A quadcopter's video camera has a two-part case; this is the lower part. Datum: the seam (z 0), at the middle of the case's front wall, y rearward, mm.

- Upper part: outline 26.4 × 31.5, pilot holes for 1.2 × 4 screws at (±12.2, 4.5) and (±12.2, 22.5), driven from below with heads at z −1.2. Its pegs, 1.15 across and 1.5 long, stand at (±11.4, −4.6). An ear on one side, 3 long at y 28, reaches x 16.8; the lower part carries its other half.
- Circuit board: 19.6 × 30, underside at z −1.6, held at (±8.8, 3) and (±8.8, 29). Parts hang below it to z −3.6.
- Lens hood in front: 19.4 wide, open at the back, reaching down to z −8. Side tabs 1.6 × 3.2 × 2.4 are centred on the seam, y −3.3 to −0.1.
- Flat cable from the lens, 6 wide, enters at z −2.6.
- Memory card, 11 wide, leaves at the rear, centred at z −0.15; pushed by fingernail.
- The ground is at z −9.
- 100,000 a year.

The depth has to fit between the board's hanging parts and the ground. The floor's outside is at z −5.7, which leaves 1.5 inside under the hanging board parts and 3.3 to the ground. The shell is nylon with 0.6 walls, injection moulded and parted at the seam.

The hood hangs lower than the case and is open behind, so a thin apron 18.8 wide drops from the front wall to close it. Above the apron, a notch 7 wide, open to the seam, lets the flat cable be laid in. The apron's front face starts at y 0.1: at 0.05 it would stand 0.04 proud of the drafted wall above it, an undercut in the mould. Both faces have 1° of draft, which thins the apron from 0.6 to 0.5 at its lower edge.

The screws sit in wells 2.6 wide that open to the sides. Each head bears on a 1.2 ear, so the short screws reach well into the upper part. Four 1.6 posts support the board from below.

Two cheeks beside the hood have 1.3 holes for the pegs and half of each tab pocket. The pockets taper by 4° and have crush ribs, so the closing screws clamp the tabs. Solid under the pockets, the cheeks would be over 3 thick against walls of 0.6; they would sink or form voids, and the ribs bite only 0.05. So each cheek has a core from below, 1.8 × 3 and 3 deep, centred at (±11.4, −1.6), which leaves 0.7 under the pocket and 0.6 to 1.1 round the core. Beside each pocket's outer end 1.7 stays solid, too narrow for a sturdy core, and may still sink a little. The rear wall carries the lower half of the card slot and fingernail opening.

CAD program (FreeCAD, mm):

```python
"""Camera bottom. Drawn with the seam at z 9 and the front wall's outer face at y -24; the brief counts both as 0."""

import math
import FreeCAD as App
import Part
from FreeCAD import Vector

DRAFT = 1
SLACK = 0.2  # between two mouldings that must latch or close
SEAT_PLAY = 0.2
CRUSH_RIB_D = 0.5
CASE_CLEAR_D = 1.4
BOARD_T = 0.6
CASE_W = 26.4
CASE_BOTTOM = 3.3
CASE_SEAM = 9
CASE_FRONT = -24
CASE_L = 31.5
CASE_WALL = 0.6
CASE_CORNER = 1
CASE_EDGE = 0.4
CASE_Y = CASE_FRONT + CASE_L / 2
CHEEK_W = 3.2
CHEEK_L = 6
CHEEK_CORNER = 0.7
CHEEK_BOTTOM = 4
CORE_W, CORE_L, CORE_H, CORE_Y = 1.8, 3, 3, -25.6  # hollows the cheeks under the tab pockets
PEG_D = 1.3
PEG_Y = -28.6
FLUTE_D, FLUTE_DEPTH = 2.4, 0.35
LUG_X, LUG_D, LUG_YS, LUG_EAR_T, LUG_WELL_D = 12.2, 4.4, (-19.5, -1.5), 1.2, 2.6
EAR_REACH, EAR_Y, EAR_L, EAR_Z = 16.8, 4, 3, (7, 11.2)
POST_D, POST_X, POST_YS = 1.6, 8.8, (-21, 5)
HOOD_W = 19.4
HOOD_BOTTOM = 1
HOOD_BACK = -24.1
TAB_W, TAB_L, TAB_H, TAB_WEDGE, TAB_CRUSH = 1.6, 3.2, 2.4, 4, 0.05  # the pockets close in by this angle, and bite so far into each face
RIBBON_W = 6
RIBBON_Z = 6.4
RECORDER_Z = 7.4
CARD_W = 11
CARD_T = 0.7
CARD_SOCKET_H = 1.7
NAIL_W, NAIL_H = 7, 3.4  # window round the card's end
CARD_Z = RECORDER_Z + BOARD_T + CARD_SOCKET_H / 2


def arc_outline(arcs):
    """A closed wire of arcs, given as (x, y, z, radius, start, end), with lines between them."""
    arcs = [Part.makeCircle(r, Vector(x, y, z), Vector(0, 0, 1), start, end) for x, y, z, r, start, end in arcs]
    edges = []
    for i, arc in enumerate(arcs):
        following = arcs[(i + 1) % len(arcs)]
        edges += [arc, Part.makeLine(arc.Vertexes[-1].Point, following.Vertexes[0].Point)]
    return Part.Wire(edges)


def rectangle(x, y, width, length, corner, z):
    """A centred rectangle, with rounded corners unless corner is 0."""
    dx, dy = width / 2 - corner, length / 2 - corner
    signs = [(1, 1), (-1, 1), (-1, -1), (1, -1)]
    if corner == 0:
        points = [Vector(x + sx * dx, y + sy * dy, z) for sx, sy in signs]
        return Part.makePolygon(points + points[:1])
    return arc_outline([(x + sx * dx, y + sy * dy, z, corner, 90 * i, 90 * i + 90) for i, (sx, sy) in enumerate(signs)])


def slot(x, y, separation, diameter, z):
    """A centred slot along x."""
    return arc_outline([
        (x + separation / 2, y, z, diameter / 2, -90, 90),
        (x - separation / 2, y, z, diameter / 2, 90, 270),
    ])


def drafted_block(x, y, width, length, corner, z, end_z, draft=DRAFT):
    """A block that narrows from z to end_z."""
    inset = abs(end_z - z) * math.tan(math.radians(draft))
    end_corner = corner - inset if corner else 0
    return Part.makeLoft([
        rectangle(x, y, width, length, corner, z),
        rectangle(x, y, width - 2 * inset, length - 2 * inset, end_corner, end_z),
    ], True, True)


def drafted_disc(x, y, radius, z, end_z, draft=DRAFT, seam=0):
    """A round pin that narrows from z to end_z, its seam edge turned to an angle."""
    height = abs(end_z - z)
    end_radius = radius - height * math.tan(math.radians(draft))
    low, high = (radius, end_radius) if end_z > z else (end_radius, radius)
    disc = Part.makeCone(low, high, height, Vector(x, y, min(z, end_z)))
    disc.rotate(Vector(x, y, 0), Vector(0, 0, 1), seam)
    return disc


def case_block(x, y, width, length, corner, end_z):
    """A drafted block from the case's seam to a height, with rounded corners and edges."""
    block = drafted_block(x, y, width, length, corner, CASE_SEAM, end_z)
    return block.makeFillet(CASE_EDGE, [e for e in block.Edges if abs(e.CenterOfMass.z - end_z) < 1e-4])


def tab_pockets(way):
    """Wedge-shaped pockets in the cheeks, with crush ribs on their floors: the case's screws clamp the hood's tabs in them."""
    more = 2 * (TAB_H / 2 * math.tan(math.radians(TAB_WEDGE)) - TAB_CRUSH)
    pockets = drafted_block(0, HOOD_BACK - TAB_L / 2, HOOD_W + 2 * TAB_W + more, TAB_L + more, 0,
                            CASE_SEAM, CASE_SEAM + way * (TAB_H + SEAT_PLAY) / 2, TAB_WEDGE)
    rib_z = CASE_SEAM + way * ((TAB_H + CRUSH_RIB_D) / 2 - TAB_CRUSH)
    for y in (HOOD_BACK - CRUSH_RIB_D, HOOD_BACK - TAB_L + CRUSH_RIB_D):
        pockets = pockets.cut(Part.makeCylinder(CRUSH_RIB_D / 2, 2 * HOOD_W, Vector(HOOD_W, y, rib_z), Vector(-1, 0, 0)))
    return pockets


def card_window():
    """The microSD slot, widened in the middle for a fingernail."""
    y = CASE_FRONT + CASE_L - 2 * CASE_WALL
    width, height = CARD_W + 0.6, CARD_T + 0.6
    window = Part.makeBox(width, 3 * CASE_WALL, height, Vector(-width / 2, y, CARD_Z - height / 2))
    nail = Part.makeBox(NAIL_W, 3 * CASE_WALL, NAIL_H, Vector(-NAIL_W / 2, y, CARD_Z - NAIL_H / 2))
    return window.fuse(nail)


def case_half(outer_z, cheek_z, ear_z, lug_z, boss_d):
    """What both halves of the camera case share, drawn from the seam to the given heights."""
    way = math.copysign(1, outer_z - CASE_SEAM)
    lugs = [(side * LUG_X, y) for side in (1, -1) for y in LUG_YS]
    cheek_x = (HOOD_W + SLACK + CHEEK_W) / 2

    half = case_block(0, CASE_Y, CASE_W, CASE_L, CASE_CORNER, outer_z)
    added = [
        case_block(x, CASE_FRONT - CHEEK_L / 2 + CHEEK_CORNER, CHEEK_W, CHEEK_L + 2 * CHEEK_CORNER, CHEEK_CORNER, cheek_z)
        for x in (cheek_x, -cheek_x)
    ]
    added.append(case_block((CASE_W / 2 + EAR_REACH) / 2 - CHEEK_CORNER, EAR_Y, EAR_REACH - CASE_W / 2 + 2 * CHEEK_CORNER, EAR_L, CHEEK_CORNER, ear_z))
    added += [drafted_disc(x, y, LUG_D / 2 - 0.05, CASE_SEAM, lug_z, seam=180 if x > 0 else 0) for x, y in lugs]
    half = half.multiFuse(added).removeSplitter()

    floor_z = outer_z - way * CASE_WALL
    cavity = drafted_block(0, CASE_Y, CASE_W - 2 * CASE_WALL, CASE_L - 2 * CASE_WALL, 0.3, CASE_SEAM, floor_z)
    # bosses and flutes widen towards the floor
    for x, y in lugs:
        cavity = cavity.cut(drafted_disc(x, y, boss_d / 2, CASE_SEAM, floor_z, -DRAFT, seam=0 if x > 0 else 180))
    for x in (cheek_x, -cheek_x):  # the wall behind the cheeks
        cavity = cavity.cut(drafted_disc(x, CASE_FRONT + FLUTE_DEPTH - FLUTE_D / 2, FLUTE_D / 2 + CASE_WALL, CASE_SEAM, floor_z, -DRAFT))
    half = half.cut(cavity)

    board_face = RECORDER_Z + BOARD_T * (way > 0)
    # posts that clamp the recorder board
    posts = [
        drafted_disc(side * POST_X, y, POST_D / 2, board_face, outer_z - way * CASE_WALL / 2, -DRAFT)
        for side in (1, -1) for y in POST_YS
    ]
    half = half.multiFuse(posts).removeSplitter()
    half = half.cut(tab_pockets(way))
    half = half.cut(card_window())
    return half, lugs, [(cheek_x, PEG_Y), (-cheek_x, PEG_Y)]


bottom, lugs, pegs = case_half(CASE_BOTTOM, CHEEK_BOTTOM, EAR_Z[0], CASE_SEAM - LUG_EAR_T, LUG_WELL_D + 2 * CASE_WALL)

# wells for the screws, open to the side
well_top = CASE_SEAM - LUG_EAR_T
well_growth = (well_top - CASE_BOTTOM) * math.tan(math.radians(DRAFT))
for x, y in lugs:
    well_x = x + math.copysign(LUG_D / 2, x)
    well = Part.makeLoft([
        slot(well_x, y, LUG_D, LUG_WELL_D, well_top),
        slot(well_x, y, LUG_D, LUG_WELL_D + 2 * well_growth, CASE_BOTTOM),
    ], True, True)
    bottom = bottom.cut(well)
    bottom = bottom.cut(Part.makeCylinder(CASE_CLEAR_D / 2, LUG_EAR_T, Vector(x, y, well_top)))

for x, y in pegs:
    bottom = bottom.cut(drafted_disc(x, y, PEG_D / 2, CASE_SEAM, CHEEK_BOTTOM, -DRAFT))
    # cores from below keep the cheeks from sinking
    bottom = bottom.cut(drafted_block(x, CORE_Y, CORE_W, CORE_L, 0, CHEEK_BOTTOM, CHEEK_BOTTOM + CORE_H))

# notch for the flat cable
bottom = bottom.cut(Part.makeBox(RIBBON_W + 1, 4 * CASE_WALL, CASE_SEAM - RIBBON_Z + 0.4,
                                 Vector(-(RIBBON_W + 1) / 2, CASE_FRONT - 2 * CASE_WALL, RIBBON_Z - 0.4)))

# apron that closes the hood from behind; it starts just behind the drafted wall's face
apron = drafted_block(0, CASE_FRONT + CASE_WALL / 2 + 0.1, HOOD_W - 0.6, CASE_WALL, 0, CASE_BOTTOM + CASE_EDGE, HOOD_BOTTOM + 0.3)
bottom = bottom.fuse(apron).removeSplitter()

result = bottom
Part.show(result)
```
